- Seat of a small relief valve that vents a vacuum vessel before it reaches 30 kPa gauge.
- Datum: the plane of the seat; "behind" is toward the vessel.
- Pipe: stainless steel 304, 14 mm outside and 11 mm inside. It arrives from behind and ends 10 mm behind the seat.
- Poppet: 16.8 mm across, with an O-ring that seals on a 12 mm circle. It lifts 3 mm.
- Cap: 24 mm outside, with an M20 x 1 internal thread 10 mm long. Its mouth must stop 8 mm behind the seat; that sets the spring, which has 0.27 N/mm and presses with 2.4 N.
- At rest, vacuum and spring press the poppet on with 14 N.
- Melt water and nitrogen at up to 70 °C pass through. 300 a year.

Seat, cap thread and the shoulder that stops the cap all decide when the valve opens. They are turned on one piece of 304 bar, seat and thread in one chucking, so the poppet meets the seat squarely. 304 also welds to the pipe.

The bore is 9 mm. That leaves 1.5 mm of flat seat inside the 12 mm sealing circle. Outside it the flat runs to 18.6 mm, past the poppet's rim.

The cap stops against a disc 5 mm thick and 42 mm across. If that shoulder is 0.1 mm out, the spring changes by 0.027 N, or 0.2 kPa on 113 mm², so normal turning is good enough.

A relief of 18.4 mm diameter and 2 mm length lets the thread tool run out before the disc. The wall there is 4.7 mm.

From behind, a socket of 14.1 mm, 3 mm deep, takes the pipe. Its shoulder sets the pipe's depth for welding.

CAD program (build123d, mm):

```python
"""Relief body. z = 0 is the back of the disc, 13 mm behind the seat; +z points away from the vessel."""

from build123d import *

UNDERCUT = 1.6  # depth of the thread relief, on the diameter
SLIP = 0.1  # play of the pipe in its welded socket, on the diameter
VENT_D = 14
VENT_IN = 3
RELIEF_DISC = 42
RELIEF_DISC_T = 5
RELIEF_THREAD = 20
RELIEF_BORE = 9
RELIEF_SEAT = 13
UP = (Align.CENTER, Align.CENTER, Align.MIN)


def boss(d, low, high, mode=Mode.ADD):
    with Locations((0, 0, low)):
        Cylinder(d / 2, high - low, align=UP, mode=mode)


def bore(d, low, high):
    boss(d, low, high, Mode.SUBTRACT)


def rim(body, d, z):
    return [e for e in body.edges().filter_by(GeomType.CIRCLE)
            if abs(e.radius - d / 2) < 0.01 and (e.arc_center - Vector(0, 0, z)).length < 0.01]


def ease(body, size, *rims):
    """Chamfers the rims (diameter, z)."""
    chamfer([e for d, z in rims for e in rim(body, d, z)], size)


with BuildPart() as body:
    boss(RELIEF_DISC, 0, RELIEF_DISC_T)
    boss(RELIEF_THREAD - UNDERCUT, 0, RELIEF_SEAT)
    boss(RELIEF_THREAD, RELIEF_DISC_T + 2, RELIEF_SEAT)
    bore(RELIEF_BORE, 0, RELIEF_SEAT)
    bore(VENT_D + SLIP, 0, VENT_IN)
    ease(body, 0.7, (RELIEF_DISC, 0), (RELIEF_DISC, RELIEF_DISC_T), (RELIEF_THREAD, RELIEF_SEAT))

result = body.part
```
